Inside a turning drum a gear motor has to be held still, and this part ties its carrier to the fixed shaft, against 11 N m and about 1 kg of drive that hangs 355 mm from the shaft's shoulder. The shoulders of shaft and carrier are 282 mm apart, each with a 29.8 mm spigot 16 long and four M4 threads 8 mm from the shoulder, at 45 degrees to two heat pipes. Cooling plates with a 34 mm hole and 8 mm pitch surround it from 27 to 259 mm from the shaft's shoulder, the motor's lead and a leak probe lie inside near the motor, the probe must sense the drum's air, and the yearly number is 200.

A closed round section is the lightest way to carry torque, and it leaves its middle free for the lead. The spigots ask for a 30 mm bore and the cooling plates allow less than 34 outside, so I take 32 × 1 mm tube in 6061. It is sawn to 282 mm and drilled; nothing is welded or turned.

At 11 N m the wall has 11,000 / (2 × 755 × 1) = 7 MPa in shear. The drive's weight adds about 5 MPa of bending. The screws load it more: 172 N on each M4 presses the 1 mm wall with 43 MPa, still low for 6061-T6.

Four 4.5 mm holes at each end match the spigots' threads. Two 6 mm holes near the motor let damp air reach the probe. They lie midway between two cooling plates and a quarter turn from the heat pipes, so neither covers them.

The part in CadQuery (millimetres):

```python
"""Torque tube. Holds the motor still in the front half of the drum, where its weight leaves the robot level in the water.

z = 0 is the drum's rear end face and z points out of the drum: the shaft's shoulder lies at z = -63, the carrier's at z = -345. The heat pipes lie in the plane x = 0.
"""

import cadquery as cq

CLEARANCE = {2: 2.4, 2.5: 2.9, 3: 3.4, 4: 4.5, 5: 5.5}
MOTOR_L = 134
MOTOR_Z = -485
CARRIER_Z = MOTOR_Z + MOTOR_L + 3
CAP_T = 3
FIN_PITCH = 8
FIN_Z = -322
SHAFT_HEAD_ZS = (-40, -63)
TUBE_R, TUBE_WALL, TUBE_LAP, TUBE_ZS = 16, 1, 16, (SHAFT_HEAD_ZS[1], CARRIER_Z + CAP_T)
TUBE_SCREW_ZS = (TUBE_ZS[0] - TUBE_LAP / 2, TUBE_ZS[1] + TUBE_LAP / 2)
TUBE_VENT_D, TUBE_VENT_Z = 6, FIN_Z + 1.5 * FIN_PITCH  # let the drum's air reach the leak probe

tube = (
    cq.Workplane("XY", origin=(0, 0, TUBE_ZS[1]))
    .circle(TUBE_R)
    .circle(TUBE_R - TUBE_WALL)
    .extrude(TUBE_ZS[0] - TUBE_ZS[1])
)

# each drill passes through both walls
screws = (
    cq.Workplane("YZ")
    .pushPoints([(0, z) for z in TUBE_SCREW_ZS])
    .circle(CLEARANCE[4] / 2)
    .extrude(2 * TUBE_R, both=True)
)
for angle in (45, 135):
    tube = tube.cut(screws.rotate((0, 0, 0), (0, 0, 1), angle))

vents = (
    cq.Workplane("YZ")
    .center(0, TUBE_VENT_Z)
    .circle(TUBE_VENT_D / 2)
    .extrude(2 * TUBE_R, both=True)
)
tube = tube.cut(vents)

result = tube
```
